A washing roller's driven end needs a shaft that joins its aluminium tube to a bearing and a belt pulley. Distances run outward from the tube's end face. The tube has a 37 mm bore, and a 5 mm cross pin passes through it 7 mm inside the end. A sealed bearing of 15 × 32 × 9 mm begins at 16 mm. A pulley with a 12 mm bore and a 4 mm keyway fills 31 to 59 mm, with its belt centred at 49 mm. Peak torque is 7 N m, at which the belt pulls 370 N sideways; the speed is 300 r/min. Water sprays at the bearing from the roller's side. For 300 robots a year, one each.

The belt's side pull sets the shaft. At the inner end of the keyway it acts 17 mm away: 370 N × 17 mm = 6.3 N m on about 132 mm³, or 48 MPa of bending, and about 60 MPa with the torque. Stainless 303 bears that, resists rust and turns well.

The plug is 36.8 mm in diameter, which leaves a 0.1 mm gap all round for epoxy, and 54 mm long, so the gap lets it tilt by only about 0.2°. The cross pin backs up the bond. I bore the plug out to 33 mm for most of its length, leaving a 1.9 mm wall, since solid steel there would only add weight.

A 39.8 mm collar stops against the tube. Next to it a 30 mm shoulder ends 0.5 mm short of the bearing and shields its seal from spray, while a 19.5 mm step touches only the inner ring. The journal is a light press fit for that ring.

The part in OpenSCAD (millimetres):

```openscad
// Drive stub, along z, which points outward. The tube's end face lies at z = 560.

$fn = 96;
eps = 0.01;

MOTOR_SHAFT = [12, 22];
SHAFT_KEY = [4, 14, 2.5, 1.8];
CORE_D = 40;
CORE_WALL = 1.5;
CORE_X = 560;
STUB_COLLAR = [3, 19.5];
PIN_D = 5;
PIN_X = 553;
// the stubs are bonded in with epoxy; diameters and depths of their hollows
STUB_PLUG = 54;
STUB_HOLLOW = [[33, 36], [25, 38]];
GLUE_GAP = 0.1;
SHIELD = [30, 0.5];
BRUSH_BEARING = [15, 32, 9];
SEAT_X = 576;
PULLEY_L = 28;
PULLEY_X = 591;
ON_SHAFT = 0.012;
LEAD_IN = 0.5;  // chamfer on shafts, seats and bores

// Corners [r, z] of a stepped shaft from z on: each section is a diameter and where it ends. Outside corners get a lead-in.
function steps(z, sections, lead = LEAD_IN) = [
    for (i = [0 : len(sections) - 1])
        let (
            r = sections[i][0] / 2,
            start = i == 0 ? z : sections[i - 1][1],
            end = sections[i][1],
            before = i == 0 ? 0 : sections[i - 1][0] / 2,
            after = i == len(sections) - 1 ? 0 : sections[i + 1][0] / 2
        )
        each concat(
            r - before > lead ? [[r - lead, start], [r, start + lead]] : [[r, start]],
            r - after > lead ? [[r, end - lead], [r - lead, end]] : [[r, end]]
        )
];

module shaft(z, sections, lead = LEAD_IN) {
    rotate_extrude()
        polygon(concat([[0, z]], steps(z, sections, lead), [[0, sections[len(sections) - 1][1]]]));
}

// The room of a two-step bore that opens at z and narrows inward, with a lead-in at each step
// and the cone that a 140 degree drill leaves at its end.
module bore(z, hollow) {
    r1 = hollow[0][0] / 2;
    r2 = hollow[1][0] / 2;
    z1 = z + hollow[0][1];
    z2 = z + hollow[1][1];
    rotate_extrude()
        polygon([
            [0, z - eps], [r1 + LEAD_IN, z - eps], [r1 + LEAD_IN, z],
            [r1, z + LEAD_IN], [r1, z1],
            [r2 + LEAD_IN, z1], [r2, z1 + LEAD_IN], [r2, z2],
            [0, z2 + r2 * tan(20)]
        ]);
}

// The room for a key in a shaft of diameter d along z: on +x, about z = 0.
module keyway(key, d) {
    translate([d / 2 - key[2], 0, 0])
        rotate([90, 0, 90])
            linear_extrude(key[0])
                hull()
                    for (side = [-1, 1])
                        translate([0, side * (key[1] - key[0]) / 2])
                            circle(d = key[0]);
}

PULLEY_KEY_X = PULLEY_X + SHAFT_KEY[1] / 2 + 1;

module stub(bearing_x, journal_end, cross_d, cross_x, keyed) {
    start = CORE_X - STUB_PLUG;
    difference() {
        shaft(start, [
            [CORE_D - 2 * (CORE_WALL + GLUE_GAP), CORE_X],
            [CORE_D - 0.2, CORE_X + STUB_COLLAR[0]],
            [SHIELD[0], bearing_x - SHIELD[1]],
            [STUB_COLLAR[1], bearing_x],
            [BRUSH_BEARING[0] + ON_SHAFT, journal_end],
            keyed
        ], lead = 0.3);
        bore(start, STUB_HOLLOW);
        translate([0, 0, cross_x])
            rotate([0, 90, 0])
                cylinder(d = cross_d, h = CORE_D, center = true);
        translate([0, 0, PULLEY_KEY_X])
            keyway(SHAFT_KEY, MOTOR_SHAFT[0]);
    }
}

stub(SEAT_X, PULLEY_X, PIN_D, PIN_X, [MOTOR_SHAFT[0], PULLEY_X + PULLEY_L - 1]);
```
